Design the piece that closes the rod end of an oil cylinder and lets its 45 mm rod pass. The barrel has a 63 mm bore and is 78 mm outside; its end face is the datum. Four M10 tie rods on a 72 mm square clamp the piece against that face. Oil at up to 207 bar enters and leaves here through a side elbow with an M18 × 1.5 stud, 12 mm long. A 45 × 53 × 6 mm rod seal and a 45 × 53 × 7 mm wiper, whose body is 5 mm deep, keep oil in and welding dust out. Yearly need: 300.

Oil pushes on the ring between bore and rod: 1,527 mm² × 20.7 MPa = 31.6 kN, or 7.9 kN per tie rod. I turn the gland from C45 bar. The flange is 124 mm across, which leaves 5.6 mm of metal outside the tie-rod holes.

A 12 mm spigot centres it in the barrel. Its groove, 58.2 mm at the root, squeezes a 3 mm O-ring by a fifth.

The flange is 48 mm long because port, seal and wiper sit one behind the other. The port is 16 mm from the datum, on a spot-faced flat. The 53 mm bore runs open from the spigot to 33 mm, so oil reaches both the port and the seal's lips. A 10 mm land follows, 0.2 mm clear of the rod all round, which backs the seal. The last 5 mm hold the wiper.

The land also carries the rod's guide. It lies beyond the seal, where little oil gets: on bare steel the rod would be scored, and a scored rod soon ruins the seal. So a groove in the land's middle, 50 mm at the root and 5.6 mm wide, takes a 2.5 mm thick guide strip of bronze-filled PTFE, which can run almost dry. With the land bored to 45.4 mm the rod touches only the strip, yet the gap is too narrow for the polyurethane seal to creep into at 207 bar. The 2.2 mm lip between seal and groove then bends at about 70 MPa, which C45 bears easily.

The part in OpenSCAD (millimetres):

```openscad
// Gland.

$fn = 180;

SLIP = 0.04;  // play of a pilot or a sliding shaft
CLEAR = 11;   // clearance hole of an M10 tie rod
PORT = 18;
PORT_PITCH = 1.5;

BORE = 63;
ROD_D = 45;
SEAL_D = 53;
BARREL_END = 380;
GLAND_END = 428;
GLAND_LAND = [33, 43];
GUIDE_GROOVE = [ROD_D + 5, 35.2, 40.8];  // in the land, for a guide strip 5.6 wide and 2.5 thick
SPIGOT = 12;
TIE_PITCH = 72;

GLAND_D = 124;
GLAND_L = GLAND_END - BARREL_END;
LAND_D = ROD_D + 0.4;
SEAL_GROOVE = [BORE - 4.8, -8, -4];  // root diameter, from, to
EDGE = 0.5;  // chamfer of the end edges

PORT_AT = [59, 0, 16];
PORT_DEPTH = 36;
PORT_THREAD = 15;
SPOT_D = 30;
SPOT_DEPTH = 3;

eps = 0.01;

// The lathe piece about z
module turned() {
    pilot = (BORE - SLIP) / 2;
    outer = GLAND_D / 2;
    seal = SEAL_D / 2;
    land = LAND_D / 2;

    rotate_extrude()
        polygon([
            // outside, upwards
            [pilot - EDGE, -SPIGOT],
            [pilot, -SPIGOT + EDGE],
            [pilot, SEAL_GROOVE[1]],
            [SEAL_GROOVE[0] / 2, SEAL_GROOVE[1]],
            [SEAL_GROOVE[0] / 2, SEAL_GROOVE[2]],
            [pilot, SEAL_GROOVE[2]],
            [pilot, 0],
            [outer, 0],
            [outer, GLAND_L - EDGE],
            [outer - EDGE, GLAND_L],
            // inside, downwards
            [seal + EDGE, GLAND_L],
            [seal, GLAND_L - EDGE],
            [seal, GLAND_LAND[1]],
            [land, GLAND_LAND[1]],
            [land, GUIDE_GROOVE[2]],
            [GUIDE_GROOVE[0] / 2, GUIDE_GROOVE[2]],
            [GUIDE_GROOVE[0] / 2, GUIDE_GROOVE[1]],
            [land, GUIDE_GROOVE[1]],
            [land, GLAND_LAND[0]],
            [seal, GLAND_LAND[0]],
            [seal, -SPIGOT + EDGE],
            [seal + EDGE, -SPIGOT]
        ]);
}

module tie_holes() {
    for (x = [-1, 1], y = [-1, 1])
        translate([x * TIE_PITCH / 2, y * TIE_PITCH / 2, -1])
            cylinder(d = CLEAR, h = GLAND_L + 2);
}

// Spot face, tapped hole and the core drilled on into the bore
module port() {
    translate(PORT_AT)
        rotate([0, 90, 0]) {
            cylinder(d = SPOT_D, h = SPOT_DEPTH + 1);
            translate([0, 0, -PORT_THREAD])
                cylinder(d = PORT, h = PORT_THREAD + eps);
            translate([0, 0, -PORT_DEPTH])
                cylinder(d = PORT - PORT_PITCH, h = PORT_DEPTH + eps);
        }
}

difference() {
    turned();
    port();
    tie_holes();
}
```
